Upright wall across a pallet robot's body, where three load-carrying prongs meet the closed end. x is from the centre line, z from the ground.
- Stands on the floor plate at z 28, ends under the deck at z 165, and reaches the body's outline at x ±533.
- Lengthwise 5 mm walls are welded to it at x ±117 to 122, ±312 to 317 and ±505 to 510.
- On its front, a closed box is welded over each stage, and carries the centre prong's moment outward in twist: 5 mm ribs at x ±117 to 122 and ±312 to 317, a 5 mm shelf at z 88 to 93, an 8 mm lid at z 157 to 165, and a 5 mm front wall 120 ahead.
- The centre prong hangs on it: 500 kg centred 460 behind. Allow for a floor 10 mm out of plane.
- A sliding stage passes on each side, between x 123 and 309. It is 62 high at its inner edge, and 85 high from x 189 outward.
- Leads pass within x ±92 at z 85 to 138, and at x ±335 to 371, z 113 to 139.
- Scanners look past outside x ±510 at z 70.
- An M12 x 1 sensor sits at x ±216, z 146.
- 300 a year, in dry halls.

The prong brings 4905 N x 0.46 m = 2.3 kN m into a wall that needs two large doorways, so the doorways' corners decide the material. I estimate 180 MPa there on a flat floor and 300 on a twisted one, still to be measured. S235 would yield; 5 mm S355 doesn't.

The doors are 190 wide and end at z 88, which leaves 77 of wall above. Their inner corners get a radius of 24. It starts at z 64, just over the stage's 62 high edge. The outer corners can only have 4, since the stage stands 85 high right beside them.

The wall is laser-cut, so the other openings cost little: a 200 x 60 window in the middle with R16 corners, a 44 x 40 window on each side, and a notch 20 high in each end for the scanners. The two M12 threads are cut while the plate is flat.

The part in CadQuery (millimetres):

```python
"""Cross wall."""

import cadquery as cq

SIDES = (-1, 1)
HALF_WIDTH = 533
WAIST = 510
DECK, DECK_T = 170, 5
FLOOR, FLOOR_T = 20, 8
WALL_T = 5
WALL_TOP, FLOOR_TOP = DECK - DECK_T, FLOOR + FLOOR_T
FORK_X = 216
SLOT_HALF = 94
SLOT_EASE = 2  # a slot's outer wall stands back by the frame's welding tolerance
SLOT_IN, SLOT_OUT = FORK_X - SLOT_HALF, FORK_X + SLOT_HALF + SLOT_EASE
STAGE_DOOR = 88  # height of the opening at each slot's end, and of the box's shelf
DOOR_INNER_R, DOOR_OUTER_R = 24, 4  # the centre prong hangs on the opening's inner corner, and the stage's high side passes the outer one
SCAN_Z = 70
SCAN_SLOT = 20
SLOT_SENSOR_Z = 146


# the stages' roots stand under the boxes
doors = (
    cq.Workplane("XZ")
    .moveTo(SLOT_IN, FLOOR)
    .lineTo(SLOT_OUT, FLOOR)
    .lineTo(SLOT_OUT, STAGE_DOOR - DOOR_OUTER_R)
    .tangentArcPoint((-DOOR_OUTER_R, DOOR_OUTER_R))
    .lineTo(SLOT_IN + DOOR_INNER_R, STAGE_DOOR)
    .tangentArcPoint((-DOOR_INNER_R, -DOOR_INNER_R))
    .close()
    .extrude(-WALL_T)
    .mirror("YZ", union=True)
)

# cable ways
cable_ways = (
    cq.Workplane("XZ")
    .pushPoints([(s * 354, 122) for s in SIDES])
    .rect(44, 40)
    .extrude(-WALL_T)
    .edges("|Y")
    .fillet(10)
)
middle_way = (
    cq.Workplane("XZ")
    .center(0, 110)
    .rect(200, 60)
    .extrude(-WALL_T)
    .edges("|Y")
    .fillet(16)
)

# the scanners look along the sides
scan_slots = (
    cq.Workplane("XZ")
    .pushPoints([(s * HALF_WIDTH, SCAN_Z) for s in SIDES])
    .rect(2 * (HALF_WIDTH - WAIST), SCAN_SLOT)
    .extrude(-WALL_T)
)

sensor_holes = (
    cq.Workplane("XZ")
    .pushPoints([(s * FORK_X, SLOT_SENSOR_Z) for s in SIDES])
    .circle(12 / 2)
    .extrude(-WALL_T)
)

wall = (
    cq.Workplane("XY", origin=(-HALF_WIDTH, 0, FLOOR_TOP))
    .box(2 * HALF_WIDTH, WALL_T, WALL_TOP - FLOOR_TOP, centered=False)
    .cut(doors)
    .cut(cable_ways)
    .cut(middle_way)
    .cut(scan_slots)
    .cut(sensor_holes)
)

result = wall
```
